Next to a soldering iron at 360 °C, a 25 mm stainless pipe draws off the fumes, and this holder fixes it, level, on top of a 12 x 22 mm post. The pipe's axis runs 23 mm above the post's top, along the post's 12 mm side and straight over its single M4 thread; the pipe must slide for setting and then stay put. Load is a light hose of 0.24 kg that hangs on the pipe's far end, and a year's build takes 120.

The only thread lies right under the pipe, so the screw has to go in before it. I drill down from the top, through the bore, and sink the M4 head in the block below. The bore's lower edge is 10.4 mm above the post; 5 mm of that lies under the head and 4 mm is the head, so the pipe passes 1.4 mm over it.

The block is profiled and bored from 12 mm 6061 plate, as thick as the post. It is 34 mm wide, which leaves 4.5 mm beside the pipe: enough for an M4 set screw from the side, which holds the pipe where it is slid to. The bore is 25.2 mm.

Above the axis it needs only 18 mm, and the top corners are rounded to 11 mm. Aluminium stands the iron's warmth at this distance, where a plastic clip might creep.

With only its profile and the pipe's bore, the block could be neither screwed down nor hold the pipe. So it has two more holes, both in the middle of the 12 mm thickness. One runs down on the bore's centre line, 8 mm wide from the top to 5 mm above the underside and 4.5 mm from there on; the other is an M4 thread through the front side wall, level with the pipe's axis.

CAD program (CadQuery, mm):

```python
"""Fume ring."""

import cadquery as cq


def about(middle, width):
    return middle - width / 2, middle + width / 2


IRON_Y = -165
FUME_Z = 779
FUME_PIPE_D = 25
FUME_RING = ((-198, -186), about(IRON_Y, 34), (FUME_Z - 23, FUME_Z + 18))

length, width, height = (high - low for low, high in FUME_RING)
pipe_z = FUME_Z - FUME_RING[2][0]

pipe = cq.Workplane("YZ", origin=(0, 0, pipe_z)).circle(FUME_PIPE_D / 2 + 0.1).extrude(length, both=True)
ring = (
    cq.Workplane("XY")
    .box(length, width, height, centered=(True, True, False))
    .edges("|X and >Z")
    .fillet(11)
    .cut(pipe)
)

# The M4 screw into the post goes in from the top, and its head sinks below the pipe
ring = ring.faces(">Z").workplane(origin=(0, 0, 0)).cboreHole(4.5, 8, height - 5)

# The M4 set screw comes through the front wall and holds the pipe
set_screw = cq.Workplane("XZ", origin=(0, -width / 2, pipe_z)).circle(4 / 2).extrude(-6)
ring = ring.cut(set_screw)

result = ring
```
